Inside a robot's elbow, an 11 mm bundle of leads runs forward into a hollow roll joint and twists 200° each way. Just before the joint it must be held on the roll axis, without chafing.

Take x along that axis and z up. The elbow's top deck lies at z = 39 and has a lengthwise window, 56 mm wide. M4 threads are ready in the deck at x = 110, y = ±35. The deck is free from x = 101 to 129; an earth lug, a circuit board and a motor bracket take the rest. Below, the top of a motor lies at z = −24.

The guide should hold a standard rubber grommet for a 25 mm hole in a 2 mm panel, at about x = 123. Only the leads' own weight and friction act on it. It goes in and out from above. We need 400 a year.

A bent strip hung from the deck does this. The grommet asks for 2 mm sheet, and with hardly any load S235 of that thickness is ample. Laser cutting gives the outline and holes, and one right-angle bend finishes the form. The piece is tumbled and zinc plated, so no edge or rust gets at the leads.

The hanging part is 36 mm wide and drops through the 56 mm window with 10 mm to spare on each side. Its 25 mm hole sits on the roll axis, with 5.5 mm of metal beside it. It ends 18 mm below the axis, 6 mm above the motor, and its lower corners are cut off.

Above the bend, the tab widens to 84 mm, so it bridges the window and reaches both threads. It lies on the deck from x = 102 to 116, clear of lug and bracket. Once the leads are drawn out of its hole, two screws free it and it lifts straight out.

The part in FreeCAD (millimetres):

```python
"""Harness guide."""

import FreeCAD as App
import Part
from FreeCAD import Vector

X, Y, Z = Vector(1, 0, 0), Vector(0, 1, 0), Vector(0, 0, 1)
CLEAR = {3: 3.4, 4: 4.5, 5: 5.5, 6: 6.6, 8: 9, 12: 13.5}

DECK = 39
GUIDE_X, GUIDE_T, GUIDE_HOLE = 124, 2, 25  # the bracket that holds the harness on the roll's axis
GUIDE_HOLES = [Vector(GUIDE_X - 14, y, DECK) for y in (-35, 35)]


def face(points):
    return Part.Face(Part.makePolygon(points + points[:1]))


def harness_guide():
    """Hangs from the deck, with a grommet's hole on the roll's axis.

    The origin is the hole's centre, on the face at the elbow's x = 124; x is the elbow's y, y the elbow's -z, and z the elbow's -x.
    """
    t = GUIDE_T
    at = GUIDE_T - DECK  # middle of the tab's root
    outer = 2 * GUIDE_T  # its bend's outer radius
    wide, long, wing = 36, 22, 24
    half = wide / 2

    a, b = Vector(-half, at, 0), Vector(half, at, 0)
    outline = [a, b, Vector(18, 8, 0), Vector(8, 18, 0), Vector(-8, 18, 0), Vector(-18, 8, 0)]
    plate = face(outline).extrude(Z * t)
    plate = plate.cut(Part.makeCylinder(GUIDE_HOLE / 2, t))

    bend = face([a, b, b + Z * t, a + Z * t]).revolve(a + Z * outer, X * -1, 90)

    # A tab's straight part
    edge = [(half, outer), (half, 2 * outer), (half + wing, 2 * outer), (half + wing, long)]
    edge += [(-u, v) for u, v in edge[::-1]]
    tab = face([Vector(u, at - outer, v) for u, v in edge]).extrude(Y * t)
    corners = [e for e in tab.Edges
               if abs(e.CenterOfMass.x) > half + wing - 0.01 and e.CenterOfMass.z > long - 0.01]
    tab = tab.makeFillet(4, corners)
    for p in GUIDE_HOLES:
        tab = tab.cut(Part.makeCylinder(CLEAR[4] / 2, t, Vector(p.y, at - outer, GUIDE_X - p.x), Y))

    return plate.multiFuse([bend, tab]).removeSplitter()


result = harness_guide()
Part.show(result)
```
